Background: a 40 mm cable harness runs inside the open side of a robot's upper arm. At two places a bought clip holds it, and this part carries the clip from a machined pad on the arm's edge.

Requirements, from the middle of the pad's face:
1. The pad is flat, 46 mm across the arm and 32 mm along it, with two M6 threads 22 mm apart across the arm.
2. The clip's boss ends in the plane of the pad, 50 mm along the arm. It has an M6 thread, 12 deep, and the harness lies 44 mm below that plane.
3. Harness load with the arm moving: 100 N in any direction.
4. The same piece must serve at both ends of the arm, where it points opposite ways.
5. It is painted with the arm.

120 are needed a year, two for each arm.

Pad and clip boss lie in one plane, so a flat plate joins them without a bend. It is laser cut from 8 mm S235, drilled, tumbled to take the edges off, and painted. It is symmetrical about its long axis, so turning it round serves the other end of the arm.

The stem is 40 mm wide, which leaves 9 mm from each pad screw's centre to the edge. A cross bar of 60 x 18 mm ends the plate over the clip. Corners have a 3 mm radius.

The weakest section runs through the two pad screws, where 26.8 mm of width is left. A 100 N pull on the harness, 50 mm along and 48 mm below the plate's middle, gives at most 7 N m there, and with 286 mm³ that is 24 MPa. The plate is therefore far stronger than it need be, and stiff.

All three holes are 6.6 mm. An M6 x 16 through the plate leaves 8 mm in the clip's 12 mm thread.

The part in CadQuery (millimetres):

```python
"""Harness clamp."""

import cadquery as cq

CLEAR = {3: 3.4, 4: 4.5, 5: 5.5, 6: 6.6, 8: 9, 10: 11, 12: 13.5, 16: 17.5, 20: 22}

CLAMP_T, CLAMP_HOLES, CLAMP_REACH = 8, [(-11, 0), (11, 0)], 50


def make_harness_clamp():
    """The harness's clip hangs under its cross bar."""
    bar = cq.Workplane("XY").center(0, -CLAMP_REACH).rect(60, 18).extrude(CLAMP_T)
    return (
        cq.Workplane("XY")
        .center(0, -17)
        .rect(40, 60)
        .extrude(CLAMP_T)
        .union(bar)
        .edges("|Z")
        .fillet(3)
        .faces(">Z")
        .workplane(origin=(0, 0, CLAMP_T))
        .pushPoints(CLAMP_HOLES + [(0, -CLAMP_REACH)])
        .hole(CLEAR[6])
    )


result = make_harness_clamp()
```
